- The job: hold a hub at the right depth on a motor shaft, and stop a reducer's cam from sliding off that hub.
- Datum: the hub's end face, flush with the end of the 19 mm shaft.
- Hub: 38 mm across, four M3 threads on 30 mm at 45°.
- Shaft: M6 thread in its centre.
- Cam: bore 38.6 mm, its face 0.1 below the datum and flat out to 62 mm across. It shifts 0.3 mm sideways and must stay free to do so.
- Above, the reducer's cup has its floor 14 mm over the datum. Screw heads need room there too.
- Allow 300 N of thrust from the cam. The whole group turns at up to 4,800 rpm in grease.

A plain disc does both jobs. It is turned from C45 bar, 47 mm across and 2 thick, then drilled.

The M6 through its 6.6 mm centre hole draws the disc onto the shaft's end. Since four M3 screws hold it to the hub, this also sets the hub's depth, with no shims or set screw. The rim reaches 4.2 mm over the cam's face, and still 3.9 when the cam has shifted 0.3. The 0.1 mm gap leaves the cam free.

Thrust at the rim bends the disc about its screw circle. There, 300 N x 8.5 mm works on 80.6 mm of net width, which gives 47 MPa at 2 mm thickness. C45 takes that easily.

The M6 head stands 6 mm high on the disc, so 6 mm remain below the cup's floor.

The part in CadQuery (millimetres):

```python
"""Shoulder hub cap."""

import cadquery as cq

CLEAR = {3: 3.4, 4: 4.5, 5: 5.5, 6: 6.6, 8: 9.0, 10: 11.0, 12: 13.5}

FRAME_80 = {"screw": 6}
J1_HUB = {"frame": FRAME_80, "pcd": 30, "cap": 47}
HUB_CAP_T = 2

hub = J1_HUB

cap = (
    cq.Workplane("XY")
    .circle(hub["cap"] / 2)
    .circle(CLEAR[hub["frame"]["screw"]] / 2)
    .extrude(HUB_CAP_T)
    .faces(">Z")
    .workplane(origin=(0, 0, HUB_CAP_T))
    .polarArray(hub["pcd"] / 2, 45, 360, 4)
    .hole(CLEAR[3])
)

result = cap
```
